A toothed belt, HTD with 3 mm pitch and 6 mm width, must drive the hollow input shaft of a reducer in a robot's elbow, with 48 teeth on this side. The shaft's end face is the datum. The shaft is 32 mm outside and 19 mm inside, with six M3 threads on a 25.5 mm circle in its end. The reducer's case begins 7 mm behind that face, and the belt's middle runs 1.5 mm behind it. A slowly turning tube, 17.9 mm across and full of cables, passes through the shaft and out beyond it. The belt is slipped on from the free end. It transmits about 1 N·m at up to 4200 rpm, in a dry, closed room. The robot is built 300 times a year and has one such drive.

Forty-eight teeth at 3 mm pitch give a tip diameter of 45.1 mm, and 1 N·m is then only a 44 N pull on the belt. What rules out a catalogue pulley is the middle: a tube must pass through, and the belt runs behind the shaft's end.

So the pulley is a cap. A recess of 32.02 mm, 6 mm deep, slips over the shaft and centres on it. A 4 mm web bears on the end face and takes six M3 screws. Its bore is 19 mm like the shaft's, which leaves 0.55 mm round the tube.

The teeth are 9 mm long for a 6 mm belt. One flange, 50 mm across and 1 mm thick, stands on the reducer's side, 1 mm from the case. The other side is open so that the belt slides on.

It is turned from 6061-T6, light for a part that starts and stops fast, and its grooves are then milled. Between groove and recess 5 mm of metal remain.

The part in CadQuery (millimetres):

```python
"""Elbow pulley."""

import math
import cadquery as cq

END_D, BORE = 32, 19
PITCH, TEETH = 3, 48
TIP, DEPTH, WIDTH = 0.381, 1.28, 2.1  # HTD: tips under the pitch line, groove depth and width
SNUG = 0.02
CLEAR = 3.4
EDGE = 0.4

start, flange, end = -6, -5, 4
tip_d = TEETH * PITCH / math.pi - 2 * TIP
flange_r, tip_r = (round(tip_d) + 5) / 2, tip_d / 2
seat_r, bore_r = (END_D + SNUG) / 2, BORE / 2

# Half the section: the outside from its start, then back along the inside, with its edges broken.
profile = [
    (flange_r - EDGE, start),
    (flange_r, start + EDGE),
    (flange_r, flange - EDGE),
    (flange_r - EDGE, flange),
    (tip_r, flange),
    (tip_r, end - EDGE),
    (tip_r - EDGE, end),
    (bore_r + EDGE, end),
    (bore_r, end - EDGE),
    (bore_r, EDGE),
    (bore_r + EDGE, 0),
    (seat_r, 0),
    (seat_r, start + EDGE),
    (seat_r + EDGE, start),
]
pulley = cq.Workplane("XZ").polyline(profile).close().revolve(360, (0, 0), (0, 1))

holes = (
    cq.Workplane("XY", origin=(0, 0, -1))
    .polarArray((END_D - 6.5) / 2, 0, 360, 6)
    .circle(CLEAR / 2)
    .extrude(end + 2)
)

grooves = (
    cq.Workplane("XY", origin=(0, 0, flange))
    .polarArray(tip_r - DEPTH + WIDTH, 0, 360, TEETH)
    .slot2D(2 * WIDTH, WIDTH)
    .extrude(end + 1 - flange)
)

result = pulley.cut(holes).cut(grooves)
```
